- Datum: the rim of a sprayer's head, radius 48 mm, on the tank's axis. The part closes the head from above.
- Four posts, 6.6 mm across and cored 2.35 mm, stand 1 mm over the rim at 29.5 mm fore and aft, 17.5 mm to each side.
- The pump handle lands 17.5 mm up with 150 N. Its 16 mm rod, a cross of 3.5 mm ribs with a round lower end up to 7.1 mm across, runs 2.5 mm behind the axis and carries a 3.5 x 70 mm fin.
- The nozzle body, on a level axis 12 mm below the rim, is thrust forward with 53 N and must be locked. It has flats 8.6 mm apart in a 2 mm head slot, 43.9 mm forward.
- Relief stem, 4.5 mm, 31.5 mm left. Its 9.2 mm spring presses up with 11 to 13.4 N at 0.5 mm; its 19 mm button needs finger room.
- A 22 mm wide lever leaves at the rear, between the grip's sides.
- Splashed; 200,000 a year.

One open-and-shut PP moulding does all of this, because every feature points up or down. The walls are 2 mm.

Two prongs reach 16.5 mm down beside the nozzle body's flats. The thrust squeezes them against the front of the head's slot, so they are sheared rather than bent. Even one cross-section of each would see only 53 / (2 x 3.5 x 1.9) = 4 MPa. The nozzle therefore cannot come out until the cover is off.

Screw wells sit over the four posts and locate on their 1 mm spigots; 2.9 mm thread-forming screws hold them. The wells also carry the handle's blow down to the posts. The rod's slot is a cross, opened to 7.8 mm in the middle to let the rod's round end through. A lip lines only its fore-and-aft arm, 0.17 mm clear of the ribs on each side at the lip's foot and, with the draft, 0.29 mm at the top.

At the left a pocket is scooped out for the button, with its floor 2.5 mm over the rim; the spring bears under that floor. At the rear two tabs close the grip's sides, and a hood covers the lever's front.

The part in CadQuery (millimetres):

```python
"""Cover."""

from math import radians, tan
import cadquery as cq

DRAFT = 1
SLOPE = tan(radians(DRAFT))
PLAY = 0.3
SEAM_Z = 59
PUMP_X = 2.5
POST_X, POST_Y, POST_D, POST_SPIGOT = 29.5, 17.5, 6.6, 1
SCREW_D = 2.9
KEY_X, KEY_T, KEY_W, KEY_Z = -43.9, 2, 3.6, 42.5  # two prongs of the cover lock the nozzle body, which carries the valve's seat
GRIP_HALF = 14.3
GRIP_TOP = 70
ROOT_X = 39
TAB_X = 54
TAB_ROUND = 2.5
BLEND = 7
COVER_H, COVER_FOOT_R, COVER_R, COVER_WALL, FLAT_Y = 17.5, 47.8, 45, 2, 24
SCOOP = [(FLAT_Y, COVER_H), (33, 9), (51, 4)]  # mirrored to the far side
POCKET_Y, POCKET_Z, POCKET_HALF, POCKET_ROUND = 25.5, 2.5, 12, 3
HOOD_X, HOOD_H = 55.5, 20.5
SCREW_WELL_D, SCREW_SEAT = 6.2, 2.5
ROD_D = 16
ROD_T = 3.5
KEEL_HALF = 35
LEVER_HALF = 10.8
LEVER_ROUND = 2.5
SHANK_FLAT = 4.3
RELIEF_Y = -31.5
RELIEF_STEM_D = 4.5
TAB_H = GRIP_TOP - SEAM_Z
POSTS = [(x, y) for x in (-POST_X, POST_X) for y in (-POST_Y, POST_Y)]


def peg(d, end, root):
    """A boss or a cored hole, d across at its end, that widens by the draft toward its root."""
    corners = [(0, end), (d / 2, end), (d / 2 + abs(root - end) * SLOPE, root), (0, root)]
    return cq.Workplane("XZ").polyline(corners).close().revolve(360, (0, 0), (0, 1))


def slab(plane, *corners, width=300):
    """An outline on a plane, extruded evenly to both sides."""
    return cq.Workplane(plane).workplane(offset=-width / 2).polyline(corners).close().extrude(width)


def flared(origin, length, width, height, draft):
    """A rectangular block that widens by the draft toward its top."""
    growth = 2 * height * tan(radians(draft))
    return (
        cq.Workplane("XY", origin=origin)
        .rect(length, width)
        .workplane(offset=height)
        .rect(length + growth, width + growth)
        .loft(ruled=True)
    )


def both_sides(*corners):
    """An outline from its right half."""
    return [*corners, *((-u, v) for u, v in reversed(corners) if u)]


def round_topped(corners, radius):
    """A polygon with its uppermost corners rounded."""
    return cq.Sketch().polygon([*corners, corners[0]]).vertices(">Y").fillet(radius)


def cover_body(inset=0):
    """The cover's cone with its two scoops and the button's pocket, or the room inside a wall."""
    top = COVER_H - inset
    body = (
        cq.Workplane("XY")
        .circle(COVER_FOOT_R - inset)
        .workplane(offset=top)
        .center(PUMP_X * top / COVER_H, 0)
        .circle(COVER_FOOT_R + (COVER_R - COVER_FOOT_R) * top / COVER_H - inset)
        .loft(ruled=True)
    )
    scoop = (
        cq.Workplane("YZ", origin=(-60, 0, 0))
        .moveTo(*SCOOP[0])
        .threePointArc(SCOOP[1], SCOOP[2])
        .lineTo(60, SCOOP[2][1])
        .lineTo(60, 30)
        .lineTo(FLAT_Y - 2, 30)
        .close()
    )
    if inset:
        scoop = scoop.offset2D(inset, "intersection")
    scoop = scoop.extrude(120)
    body = body.cut(scoop).cut(scoop.mirror("XZ"))

    sections = []
    for z, y in ((POCKET_Z - inset, POCKET_Y + 0.3), (COVER_H + 1, POCKET_Y - 0.3)):
        half = POCKET_HALF + 0.8 * (z - POCKET_Z) + 1.3 * inset
        section = round_topped(both_sides((half + 3, -60), (half, inset - y)), POCKET_ROUND + inset)
        sections.append(section.moved(cq.Location(cq.Vector(0, 0, z))))
    pocket = cq.Workplane("XY").placeSketch(*sections).loft(ruled=True)
    return body.cut(pocket)


def lever_gate():
    """The opening for the lever between the cover's tabs and under its hood."""
    front = slab(
        "XZ", (ROOT_X, -1), (70, -1), (70, HOOD_H + 1), (HOOD_X + 0.5, HOOD_H + 1), (HOOD_X - 4.5, TAB_H), (ROOT_X, TAB_H)
    ).intersect(slab("YZ", *both_sides((LEVER_HALF + 1.3, -1), (LEVER_HALF + 0.9, HOOD_H + 1))))
    roof, hood, step = COVER_H - COVER_WALL, HOOD_H - COVER_WALL, PUMP_X + COVER_R + COVER_WALL
    inside = slab(
        "XZ", (ROOT_X, 0), (70, 0), (70, hood), (step, hood), (step - 0.5, roof), (ROOT_X, roof)
    ).intersect(slab("YZ", *both_sides((LEVER_HALF - 1.3, -1), (LEVER_HALF - 1.7, HOOD_H))))
    return front.union(inside)


outer, room, gate = cover_body(), cover_body(COVER_WALL), lever_gate()

# two tabs close the grip's sides, and a hood covers the lever's front
tabs = (
    cq.Workplane("XY", origin=((TAB_X + ROOT_X - 1) / 2, 0, 0))
    .rect(TAB_X - ROOT_X, 2 * GRIP_HALF)
    .extrude(TAB_H, taper=DRAFT)
)
cover = outer.union(tabs)
cover = cover.edges(
    cq.selectors.BoxSelector((ROOT_X, -GRIP_HALF, 1), (TAB_X - 3, GRIP_HALF, TAB_H - 1))
).fillet(BLEND)
cover = cover.edges("<Z").edges(">X").fillet(TAB_ROUND)
hood = (
    cq.Workplane("YZ", origin=(ROOT_X, 0, 0))
    .placeSketch(round_topped(both_sides((LEVER_HALF + 0.5, TAB_H), (LEVER_HALF + 0.3, HOOD_H)), LEVER_ROUND))
    .extrude(HOOD_X - ROOT_X)
    .cut(peg(2 * COVER_R + 0.8, COVER_H, HOOD_H + 1).translate((PUMP_X, 0, 0)))
)
cover = cover.union(hood).cut(room).cut(gate)

# two prongs stand in the flats of the nozzle body, which presses them against the front of the head's slot
back = KEY_X + KEY_T / 2 + 0.1
for y in (side * (SHANK_FLAT + KEY_W / 2 + 0.1) for side in (-1, 1)):
    prong = (
        flared((KEY_X - 0.05, y, KEY_Z - SEAM_Z), KEY_T - 0.1, KEY_W - 0.1, SEAM_Z - KEY_Z, 0.7)
        .edges("<Z")
        .edges(">X")
        .chamfer(0.8)
    )
    root = slab(
        "XZ", (1.5 - COVER_FOOT_R, 0), (back, 0), (back + 0.2, 13), (KEY_X + 0.5, 12), width=KEY_W + 0.3
    ).translate((0, y, 0))
    cover = cover.union(prong.union(root))

# lipped slot for the pump rod and its keel
lip = (
    cq.Workplane("XY", origin=(PUMP_X, 0, COVER_H - COVER_WALL))
    .rect(2 * KEEL_HALF + 4, ROD_T + 3.6)
    .extrude(-5, taper=DRAFT)
)
slot_origin = (PUMP_X, 0, COVER_H - 8)
cover = (
    cover.union(lip)
    .cut(flared(slot_origin, 2 * (KEEL_HALF + PLAY), ROD_T + PLAY, 9, DRAFT))
    .cut(flared(slot_origin, ROD_T + PLAY, ROD_D + PLAY, 9, DRAFT))
    .cut(peg(POST_D + 4 * PLAY, COVER_H - 8, COVER_H + 1).translate((PUMP_X, 0, 0)))
)

# screw wells, which sit on the head's posts
boss = peg(SCREW_WELL_D + 3.2, 0, COVER_H - 1)
well = peg(SCREW_WELL_D, POST_SPIGOT + SCREW_SEAT, COVER_H).edges("<Z").fillet(PLAY)
spigot = peg(POST_D + PLAY, POST_SPIGOT, 0)
screw = peg(SCREW_D + PLAY, 0, POST_SPIGOT + SCREW_SEAT)
for x, y in POSTS:
    cover = cover.union(boss.translate((x, y, 0)))
    for hole in (well, spigot, screw):
        cover = cover.cut(hole.translate((x, y, 0)))
cover = cover.cut(peg(RELIEF_STEM_D + PLAY, 0, POCKET_Z).translate((0, RELIEF_Y, 0)))

result = cover
```
